Wanted: the support that ties a two-part plastic motor cover to the carbon tube inside it. There are four per aircraft, 600 a year, on left and right booms.

It stands square to the tube, right behind the motor's mount, which ends 52 from the motor's middle. Heights count from the plane where the two halves meet. The tube is 25 across, with its axis at -4.5. At this place the cover's inside is about 57 wide and 39 high and narrows toward the wing. A band 0.9 thick and 10 high runs along the inside of the seam on both sides, and the support must go in past it.

A cable loom, 7 across, passes at height 2, about 23 from the middle, on the left or the right depending on the boom. It is already wired at both ends. Someone may lift the aircraft by this cover: allow 55 N. The cover's only other support is near the wing, with its middle 227.5 from the motor's middle.

The loom can't be threaded, since both its ends are already wired, so the piece needs a slot that is open at the side. A slot 7.6 high runs in from each edge to 16 from the middle. With one on each side, the same former serves every boom. Between slot and tube hole about 4.6 mm of wood remain.

The outline follows the cover's inside with 0.1 for adhesive above and below. Its sides are cut straight, 0.3 inside the band, so it passes the band and still meets both halves of the cover.

The tube's hole is 25.3, which leaves room for adhesive. The former's middle is 53.6 from the motor's, so the cover overhangs it. When someone lifts with 55 N under the motor, the cover turns about its other support, and the former takes 55 × 227.5 / (227.5 - 53.6), or 72 N. The wood then bears on the tube with 72 / (25 × 3), or about 1 MPa.

So 3 mm birch plywood is ample. It is cut by laser, which suits 600 small flat pieces, and varnished.

The model, in FreeCAD:

```python
"""Pod former of the motor cover, which is called the arm here. It is drawn flat: x runs across, y is the height, with the cover's halves meeting at y = 276, and z = 0 is the face toward the wing."""

import math
import FreeCAD as App
import Part
from FreeCAD import Vector

SIDES = (1, -1)  # left, right
GLUE = 0.1  # bond line
SEAT = 0.3
PLY = 3
PRINT_WALL = 0.9
ARM_L = 230
ARM_Z, ARM_WALL = 276, 0.9  # the arm's shells part at its widest line
ARM = tuple((y, half, ARM_Z - high, ARM_Z + high, n) for y, half, high, n in (
    (-62, 4, 3.5, 2.2), (-58, 14, 10, 2.4), (-49, 27, 16, 2.8), (-35, 39, 19.5, 3.4), (-15, 46, 21, 3.8), (5, 47, 21, 3.8),
    (25, 43, 21, 3.8), (42, 35, 21, 3.4), (60, 28, 20.5, 3), (90, 24, 20, 2.5), (ARM_L, 24, 20, 2.5)))
TUBE_Z = 271.5
TUBE_D = 25
FORMERS = {"pod": 52.1}
LOOM_X, LOOM_Z, LOOM_D = 18, 278, 7


def faired(rows, count=1200):
    """Rows at fine, even steps on curves that pass through the given ones and never overshoot them."""
    steps = [math.hypot(b[0] - a[0], max(abs(v - u) for u, v in zip(a[1:4], b[1:4]))) for a, b in zip(rows, rows[1:])]
    rates = [[(v - u) / h for u, v in zip(a, b)] for a, b, h in zip(rows, rows[1:], steps)]
    slopes = [rates[0], *([2 * p * q / (p + q) if p * q > 0 else 0 for p, q in zip(a, b)] for a, b in zip(rates, rates[1:])), rates[-1]]
    fine = []
    for i in range(count):
        s, k = i * sum(steps) / (count - 1), 0
        while k < len(steps) - 1 and s > steps[k]:
            s, k = s - steps[k], k + 1
        t, h = s / steps[k], steps[k]
        fine.append(tuple((1 + 2 * t) * (1 - t) ** 2 * a + t * (1 - t) ** 2 * h * p + t * t * (3 - 2 * t) * b + t * t * (t - 1) * h * q
                          for a, b, p, q in zip(rows[k], rows[k + 1], slopes[k], slopes[k + 1])))
    return fine


def row_at(rows, at):
    fine = faired(rows)
    k = min(max(sum(row[0] < at for row in fine), 1), len(fine) - 1)
    a, b = fine[k - 1:k + 1]
    return tuple(u + (v - u) * (at - a[0]) / (b[0] - a[0]) for u, v in zip(a, b))


def oval(rows, y, wall=0):
    """Half width, middle height, half height and fullness of a body at y, a wall's thickness under its surface."""
    here, next_to = row_at(rows, y), row_at(rows, y + 0.5)
    half, low, high = (here[i] + sign * wall * math.hypot(1, 2 * (next_to[i] - here[i])) for i, sign in ((1, -1), (2, 1), (3, -1)))
    return half, (low + high) / 2, (high - low) / 2, here[4]


def oval_point(half, middle, height, n, turn):
    r = (abs(math.cos(turn)) ** n + abs(math.sin(turn)) ** n) ** (-1 / n)
    return Vector(half * r * math.cos(turn), middle + height * r * math.sin(turn), 0)


def oval_points(half, middle, height, n, count=28):
    return [oval_point(half, middle, height, n, math.pi + 2 * math.pi * k / count) for k in range(count)]


def closed_spline(points):
    curve = Part.BSplineCurve()
    curve.interpolate(Points=points, PeriodicFlag=True, Parameters=[float(k) for k in range(len(points) + 1)])
    return Part.Wire([curve.toShape()])


def frame_outline(y, wall, rows):
    faces = [oval(rows, at, wall) for at in (y, y + PLY)]
    low, high = max(f[1] - f[2] for f in faces), min(f[1] + f[2] for f in faces)
    return Part.Face(closed_spline(oval_points(min(f[0] for f in faces), (low + high) / 2, (high - low) / 2, faces[0][3])))


def slot(x, y, length, d):
    r, c = d / 2, (length - d) / 2
    a, b = Vector(x - c, y - r, 0), Vector(x + c, y - r, 0)
    e, f = Vector(x + c, y + r, 0), Vector(x - c, y + r, 0)
    return Part.Face(Part.Wire([
        Part.LineSegment(a, b).toShape(),
        Part.Arc(b, Vector(x + c + r, y, 0), e).toShape(),
        Part.LineSegment(e, f).toShape(),
        Part.Arc(f, Vector(x - c - r, y, 0), a).toShape(),
    ]))


up = Vector(0, 0, PLY)
former = frame_outline(FORMERS["pod"], ARM_WALL + GLUE, ARM).extrude(up)
former = former.cut(Part.makeCylinder((TUBE_D + SEAT) / 2, PLY, Vector(0, TUBE_Z, 0)))

half = oval(ARM, FORMERS["pod"] + PLY, ARM_WALL + GLUE + PRINT_WALL)[0] - 0.3
former = former.common(Part.makeBox(2 * half, 600, PLY, Vector(-half, -300, 0)))  # inside the band

for side in SIDES:  # the loom is laid in from the side
    former = former.cut(slot(side * (LOOM_X + 12), LOOM_Z, LOOM_D + 20.6, LOOM_D + 0.6).extrude(up))

result = former
Part.show(result)
```
